This shaft carries the armature of a 24 V motor at 6,200 rpm and passes 0.32 N m to its pinion at stall. From the pinion end, it takes the pinion at 0 to 4.3 mm (bore 3.155 mm), an oiled bronze bush at 4.6 to 8.6 mm (3.205 mm), a laminated core at 16.8 to 46.8 mm (3.29 mm), a resin commutator at 51.8 to 62 mm (3.16 mm) and a second bush at 64.9 to 68.9 mm; two brass spacers of 3.155 mm bore sit just inside the bushes. All but the bushes must turn with it, and there is room to 71 mm. Plan for 50,000 a year in dry rooms.

The bores allow one ground diameter, 3.175 mm. It is up to 0.02 mm tight in pinion and spacers, 0.015 mm tight in the commutator and 0.03 mm free in the bushes. At stall it sees 16 × 320 / (π × 32) = 51 MPa.

The core is the exception, since its 3.29 mm bore slides freely over the ends. A knurl from 17.8 to 45.8 mm holds it. The wire is 3.3 mm there, and the knurl's crests rise to about 3.4 mm and bite into the laminations. It stops 1 mm inside each end of the core, so it meets nothing else.

I cut the shaft from 420 stainless wire, point and knurl it, then harden it for the bushes. Both sides of the knurl are ground in one plunge, which keeps the two journals in line. It is 69.5 mm long, so it passes fully through the rear bush, and its ends are chamfered 0.3 mm to start the press fits.

The model, in OpenSCAD:

```openscad
// Rotor shaft.

$fn = 96;

EDGE = 0.3;  // broken edges
FIRST_CARRIER_T = 2.5;
PIN_L = 10;
WASHER_T = 0.3;
FLOAT = 0.2;
SUN_CLEAR = 0.5;
FLANGE_L = 8.2;
RING_L = 20;
ADAPTER_L = 4.1;
PILOT_L = 2;
BEARING_W = 5;
BEARING_GAP = 1;  // between the two bearings of the gearbox's output shaft
COLLAR_L = 0.4;
ROTOR_SHAFT_D = 3.175;
ROTOR_SHAFT_L = 69.5;
ROTOR_KNURL_D = 3.3;
CORE_L = 30;
CORE_SETBACK = 7.7;
ADAPTER_Z = FLANGE_L + RING_L;
MOTOR_Z = ADAPTER_Z + ADAPTER_L;
BEARING_Z = [EDGE - PILOT_L, EDGE - PILOT_L + BEARING_W + BEARING_GAP];
COLLAR_Z = BEARING_Z[1] + BEARING_W;
OUTPUT_CARRIER_Z = COLLAR_Z + COLLAR_L;
FIRST_CARRIER_Z = OUTPUT_CARRIER_Z + PIN_L + FLOAT + WASHER_T;
PINION_Z = FIRST_CARRIER_Z + FIRST_CARRIER_T + SUN_CLEAR;
CORE_Z = MOTOR_Z + CORE_SETBACK;
ROTOR_KNURL_Z = [CORE_Z + 1, CORE_Z + CORE_L - 1];

module chamfered_rod(d, l, c) {
    r = d / 2;
    rotate_extrude()
        polygon([[0, 0], [r - c, 0], [r, c], [r, l - c], [r - c, l], [0, l]]);
}

module shaft() {
    union() {
        chamfered_rod(ROTOR_SHAFT_D, ROTOR_SHAFT_L, EDGE);
        translate([0, 0, ROTOR_KNURL_Z[0] - PINION_Z])  // knurled under the core only
            cylinder(d = ROTOR_KNURL_D, h = ROTOR_KNURL_Z[1] - ROTOR_KNURL_Z[0]);
    }
}

shaft();
```
